- Holds the motor that turns a robot's base axis, and lets a fitter tighten its toothed belt by 1.5 mm either way.
- Datum: motor axis at mid adjustment, with the reducer axis at x = −80.4 mm.
- Motor: 80 mm frame, pilot Ø70, four M5 clearance holes on Ø90 at 45°, flange 8 mm thick; 3 kg, hanging below.
- Reducer side: four standoffs with M5 threads at x = −115.4 and −45.4, y = ±35.
- A cable sleeve, Ø34.5, with its harness inside, turns on the reducer axis at plate level. Motor and plate must come out toward +x without unthreading it.
- The way out is an opening 89 mm wide.
- Belt pull up to 360 N. Dry, closed housing.
- 400 a year.

The plate is flat and needs only holes, so I laser cut it from S235 and zinc it. At 6 mm thick it gives the motor's M5 screws 1.2 diameters of thread, and no nuts are needed where a hand can't reach.

Four slots, 5.5 mm wide with 3 mm between end centres, fit over the standoff screws and give ±1.5 mm for the belt. The motor's pilot sits in a Ø70.3 hole.

A closed hole round the cable sleeve would trap the plate on the harness. I cut a 42 mm slot that is open at the −x end. It leaves 3.75 mm beside the sleeve, and the plate slides off toward +x. The two legs beside the slot are 22 mm wide and carry two of the four standoff slots.

The plate is 86 mm wide, which covers the motor's frame and passes the 89 mm opening.

The part in CadQuery (millimetres):

```python
"""J1 motor plate."""

import math
import cadquery as cq


def polar(r, angle, at=(0, 0)):
    return at[0] + r * math.cos(math.radians(angle)), at[1] + r * math.sin(math.radians(angle))


def bolt_circle(d, count, start=0):
    return [polar(d / 2, start + 360 * k / count) for k in range(count)]


def corners(u, v, at=(0, 0)):
    return [(at[0] + a, at[1] + b) for a, b in ((u, v), (-u, v), (-u, -v), (u, -v))]


CLEAR = {3: 3.4, 4: 4.5, 5: 5.5, 6: 6.6, 8: 9, 10: 11}  # ISO 273
REAR_BOLTS = corners(35, 35)
HOLLOW_BORE = 36
MOTOR_PILOT = 70
MOTOR_BOLT_M = 5
MOTOR_BOLTS = bolt_circle(90, 4, 45)
BELT_PITCH, BELT_TEETH, DRIVER, DRIVEN = 5, 65, 25, 40
TAKE_UP = 1.5  # the motor plates slide this far each way
PLATE_T = 6


def pitch_radius(teeth):
    return BELT_PITCH * teeth / (2 * math.pi)


def centres():
    a, b = pitch_radius(DRIVEN), pitch_radius(DRIVER)
    free = BELT_PITCH * BELT_TEETH - math.pi * (a + b)
    return (free + math.sqrt(free ** 2 - 8 * (a - b) ** 2)) / 4


CENTRES = centres()


def oblong(u0, u1, v0, v1, r, t):
    return (
        cq.Workplane("XY")
        .moveTo((u0 + u1) / 2, (v0 + v1) / 2)
        .rect(u1 - u0, v1 - v0)
        .extrude(t)
        .edges("|Z")
        .fillet(r)
    )


slots = [(v - CENTRES, u) for u, v in REAR_BOLTS]
m = 5
cable_slot = HOLLOW_BORE + 6

plate = (
    oblong(-CENTRES - 45, 41, -43, 43, 8, PLATE_T)
    .pushPoints([(0, 0)])
    .circle(MOTOR_PILOT / 2 + 0.15)
    .cutBlind(PLATE_T)
    .pushPoints(MOTOR_BOLTS)
    .circle(MOTOR_BOLT_M / 2)
    .cutBlind(PLATE_T)
    .pushPoints(slots)
    .slot2D(2 * TAKE_UP + CLEAR[m], CLEAR[m])
    .cutBlind(PLATE_T)
    # open-ended, so that the motor comes out past sleeve and harness
    .pushPoints([(-2 * CENTRES, 0)])
    .slot2D(2 * CENTRES + cable_slot, cable_slot)
    .cutBlind(PLATE_T)
)

result = plate
```
